Four floating keys of a wall switch need something to hold them out, pass each press to a small switch and protect that switch. Datum: wall face z = 0, panel centre; mm.

- Control board: front face at z = 4.6, 29.4 wide, from y = -28.3 to 32. Two 2 mm pegs at (10.5, 27.4) and (10.5, -4.2) stand up to z = 5.8.
- Switches at x = 0, y = ±7.9 and ±23.7: 4.2 x 3.2, stem top at 7.1. They click after 0.25 and stand 0.4 more.
- Each key presses with a 1.6 mm post above its switch, ending at z = 8.4 at rest. Hold it out with about 0.5 N. Its two ends reach back to z = 4.9 at rest, from x = ±15.15 outward.
- Lamps at x = 10.5, 2.4 below each switch's centre, shine forward.
- A fixed collar at z = 5.9 overhangs beyond y = ±31.95. Behind it, walls stand at y = ±33.5.
- A 50 N push on a key must not crush the switch.
- The board is live: insulate, and resist fire. 50,000 sets a year.

One moulding in flame-retardant polycarbonate does the work of four springs and covers the live board as well.

Slits 1 mm wide free a tongue over each switch, 6.6 x 1.1 mm, loaded 12.9 mm from its root. Its tip is moulded 0.3 high. At an estimated 1.5 N/mm, to be tested, that holds the key out with 0.45 N. Fully pressed it bends 1.15 mm: 1.5 x 1.1 x 1.15 / 12.9² = 1.1 % strain. The roots are rounded by 0.4, and a raised wall round each slit stiffens them.

Two feet under the tongue straddle the switch. They land on the board after 0.85 mm: 0.2 of play, 0.25 to the click and 0.4 of overtravel. A hard push then goes into the board.

The plate is 1.2 thick and 66.6 high, so its ends lie under the collar with 0.1 of play. Windows of 3.6 x 4 pass the light.

CAD program (CadQuery, mm):

```python
"""Spring frame. Covers the control board, its ends under the fixed collar. A tongue over each switch holds its key out, and stops it with two feet on the board."""

import cadquery as cq

DRAFT = 1
PLAY = 0.2  # between mouldings
KEYS = 4
KEY_PITCH = 15.8
KEY_Y = [((KEYS - 1) / 2 - i) * KEY_PITCH for i in range(KEYS)]
CAP_CREST = 11.9
PIPE_X = 10.5
CONTROL_T = 0.8
CONTROL_Z = 3.8
PEG_D = 2
CONTROL_PEGS = [(10.5, 27.4), (10.5, -4.2)]
SWITCH_H = 2.5
SWITCH_Z, SWITCH_PLAY, SWITCH_TRAVEL, SWITCH_SQUEEZE = CONTROL_Z + CONTROL_T, 0.2, 0.25, 0.4  # past the click its silicone stem is squeezed
KEY_STROKE = SWITCH_PLAY + SWITCH_TRAVEL + SWITCH_SQUEEZE
FRAME_W, FRAME_H, FRAME_T, WELL_Z, SLIT = 29.8, 66.6, 1.2, 7.2, 1
ROOT_X, TIP_X, TONGUE_W, TONGUE_T, PRELOAD = -12.9, 2.5, 6.6, 1.1, 0.3
TONGUE_Z = SWITCH_Z + SWITCH_H + SWITCH_PLAY  # its tip's underside, as the key holds it down
FOOT_L, LAMP_WINDOW, LAMP_Y = 3, (3.6, 4), -2.4


def block(w, h, r, z0, z1, x=0, y=0, draft=DRAFT):
    """A block with corners of radius r that narrows from z0 to z1."""
    profile = cq.Sketch().rect(w, h).vertices().fillet(r)
    return cq.Workplane("XY", origin=(x, y, z0)).placeSketch(profile).extrude(z1 - z0, taper=draft)


def tongue_room(rise=0):
    """What lies under a tongue as it is moulded, up to rise above its underside."""
    root, tip = SWITCH_Z + 0.6 + rise, TONGUE_Z + PRELOAD + rise
    return (
        cq.Workplane("XZ")
        .polyline([(ROOT_X, SWITCH_Z), (TIP_X, SWITCH_Z), (TIP_X, tip), (-TIP_X, tip), (ROOT_X, root)])
        .close()
        .extrude(TONGUE_W, both=True)
        .intersect(block(FRAME_W, TONGUE_W, 1, SWITCH_Z, CAP_CREST))
    )


def tongue():
    """Its two feet straddle the switch."""
    feet = (
        cq.Workplane("XY", origin=(0, 0, TONGUE_Z + PRELOAD))
        .pushPoints([(0, y * (TONGUE_W - TONGUE_T) / 2) for y in (-1, 1)])
        .rect(FOOT_L, TONGUE_T + 0.2)
        .extrude(-(TONGUE_Z - KEY_STROKE - SWITCH_Z))
    )
    return tongue_room(TONGUE_T).cut(tongue_room()).union(feet).intersect(tongue_room(TONGUE_T))


face, length, middle = SWITCH_Z + FRAME_T, TIP_X + SLIT - ROOT_X, (TIP_X + SLIT + ROOT_X) / 2
leaf = tongue()
frame = block(FRAME_W, FRAME_H, 1, SWITCH_Z, face, draft=0)
for y in KEY_Y:
    well = cq.Workplane("XY", origin=(middle, y, 0)).box(
        length, TONGUE_W + 2 * SLIT, WELL_Z, centered=(True, True, False)
    )
    frame = (
        frame.union(block(length + 2.2, TONGUE_W + 2 * SLIT + 2.2, 1, face, WELL_Z, middle, y))  # a well stiffens the tongue's root
        .cut(well)
        .union(leaf.translate((0, y, 0)))
        .cut(block(*LAMP_WINDOW, 0.8, SWITCH_Z, face, PIPE_X, y + LAMP_Y, draft=0))
    )
frame = frame.cut(cq.Workplane("XY").pushPoints(CONTROL_PEGS).circle((PEG_D + PLAY) / 2).extrude(face))
roots = cq.selectors.BoxSelector(
    (ROOT_X - 0.01, -FRAME_H, SWITCH_Z + 0.1), (ROOT_X + 0.01, FRAME_H, WELL_Z - 0.1)
)
frame = frame.edges("|Y").edges(roots).fillet(0.4)

result = frame
```
